This pinion carries a servo motor's torque, 14 N·m at peak and up to 3,000 rpm, to the gear that turns a welding robot on its base. Measured from the shoulder of the motor's shaft, the Ø22 shaft is 48 long with an 8 mm key (3.3 deep in the hub) and an M6 thread in its end; the mating gear has module 2, 78 teeth and a 20° pressure angle, lies from 30 to 50 at a centre distance of 102, and the pair may have 0.16 mm of backlash. It runs in grease in a Ø58 pocket that ends at 64, reverses constantly, and is needed 300 times a year.

A centre distance of 102 with module 2 and 78 teeth leaves 24 teeth: pitch diameter 48, tip 52, so 3 mm clear of the pocket.

The tooth force is 14 / 0.024 = 580 N. Root stress is about 580 / (20 × 2) × 2.7 = 39 MPa, so strength is easy. Wear matters more, because it would add to the backlash of a positioning axis. The pinion is therefore 16MnCr5, hobbed and case hardened, with the bore ground last to true it up after hardening.

The teeth are 22 wide and overlap the gear by 1 mm at each side. A Ø36 hub reaches back to the shaft's shoulder. The whole is 51 long, 3 mm more than the shaft, so a washer under the end screw clamps the pinion and not the shaft's end. The pinion's teeth are thinned by 0.08, half the backlash.

The part in FreeCAD (millimetres):

```python
"""J1 pinion. z runs from the motor shaft's shoulder"""

import math

import FreeCAD as App
import Part
from FreeCAD import Vector

LEAD = 0.6  # lead-in chamfer
KEYS = {8: (2, 1), 19: (6, 2.8), 22: (8, 3.3)}  # DIN 6885 by shaft: width, depth in the hub
J1_MODULE = 2
J1_PINION_TEETH = 24
J1_BACKLASH = 0.08
J1_GEAR_Z = 120
PINION_W = 22
DECK_SEAT_Z = 177

J1_MOTOR_PILOT_H = 6
J1_MOTOR_SHAFT = 22
J1_MOTOR_SHOULDER = J1_MOTOR_PILOT_H + 1  # The shaft's, which stands clear of the pilot's face.


def polar(radius, angle):
    return Vector(radius * math.cos(math.radians(angle)), radius * math.sin(math.radians(angle)), 0)


def block(x0, x1, y0, y1, z0, z1):
    return Part.makeBox(x1 - x0, y1 - y0, z1 - z0, Vector(x0, y0, z0))


def flank(module, teeth, backlash):
    """(radius, half the tooth's angle) from root to tip of a 20 degree involute."""
    pitch = module * teeth / 2
    base, root, tip = pitch * math.cos(math.radians(20)), pitch - 1.25 * module, pitch + module

    def involute(r):
        angle = math.acos(min(base / r, 1))
        return math.tan(angle) - angle

    half = (math.pi * module / 2 - backlash) / (2 * pitch) + involute(pitch)
    return [(r, math.degrees(half - involute(r))) for r in (root + (tip - root) * k / 4 for k in range(5))]


def spline(points):
    curve = Part.BSplineCurve()
    curve.interpolate(points)
    return curve.toShape()


def gear(module, teeth, backlash):
    """A spur gear's section, with a tooth on +x."""
    side, edges = flank(module, teeth, backlash), []
    root, tip = side[0][0], side[-1][0]
    for k in range(teeth):
        mid = 360 * k / teeth
        rise = [polar(r, mid - a) for r, a in side]
        fall = [polar(r, mid + a) for r, a in side[::-1]]
        edges += [
            spline(rise),
            Part.Arc(rise[-1], polar(tip, mid), fall[0]).toShape(),
            spline(fall),
            Part.Arc(fall[-1], polar(root, mid + 180 / teeth), polar(root, mid + 360 / teeth - side[0][1])).toShape(),
        ]
    return Part.Face(Part.Wire(edges))


def keyway(shaft, z0, z1):
    width, depth = KEYS[shaft]
    return block(0, shaft / 2 + depth, -width / 2, width / 2, z0, z1)


length, width = DECK_SEAT_Z - J1_MOTOR_SHOULDER - J1_GEAR_Z + 1, PINION_W

hub = Part.makeCone(17, 18, 1).fuse(Part.makeCylinder(18, length - width - 1, Vector(0, 0, 1)))
section = gear(J1_MODULE, J1_PINION_TEETH, J1_BACKLASH).translated(Vector(0, 0, length - width))
pinion = hub.fuse(section.extrude(Vector(0, 0, width))).removeSplitter()

bore = J1_MOTOR_SHAFT / 2
pinion = pinion.cut(Part.makeCylinder(bore, length))
pinion = pinion.cut(Part.makeCone(bore + LEAD, bore, LEAD))
pinion = pinion.cut(keyway(J1_MOTOR_SHAFT, 0, length))

result = pinion.removeSplitter()
Part.show(result)
```
